Two of these line the screw holes through the contact pack of a guitar switch, keep the live springs off the M3 screws, and set the height of two of the springs. The pack is 10.84 mm thick. Measured from its middle, the two springs to be located are 0.61 mm thick with inner faces at 3.61 mm on either side; a steel leg 1.52 mm thick lies near the middle. These three have 4.3 mm holes and must fit without play, even at the worst tolerance. All other layers have 4.5 mm holes. The screws must clamp the layers, not this part. Signals are up to 5 V. The layers are pushed on from both ends by hand. Production takes 400,000 a year.

Being tight in three holes without cracking asks for a tough, slightly yielding insulator: moulded nylon, PA6. The seat is 4.4 mm to h11, so the thinnest is 4.325 mm and still fills a 4.3 mm hole.

Draft would spoil that fit along the length. The mould therefore parts along the axis and the seat is truly cylindrical. A slide forms the bore, which tapers from 3.3 to 3.1 mm to release it and clears the screw at its narrow end. The wall under the seat is at least 0.55 mm.

At 9.8 mm the sleeve is about 1 mm shorter than the pack, so it takes none of the clamp load. Each end narrows to 4.1 mm over 0.6 mm to lead the layers on. That leaves a seat 8.6 mm long, just past the outer faces of the two springs, which span 8.44 mm. The gate is on an end face, away from the fit.

The model, in OpenSCAD:

```openscad
// Sleeve.

$fn = 96;

sleeve_d = 4.4;
sleeve_l = 9.8;
sleeve_end_d = 4.1;
sleeve_lead = 0.6;
sleeve_bores = [3.3, 3.1];  // bottom, top

rotate_extrude()
    polygon([
        [sleeve_bores[0] / 2, -sleeve_l / 2],
        [sleeve_end_d / 2, -sleeve_l / 2],
        [sleeve_d / 2, -sleeve_l / 2 + sleeve_lead],
        [sleeve_d / 2, sleeve_l / 2 - sleeve_lead],
        [sleeve_end_d / 2, sleeve_l / 2],
        [sleeve_bores[1] / 2, sleeve_l / 2],
    ]);
```
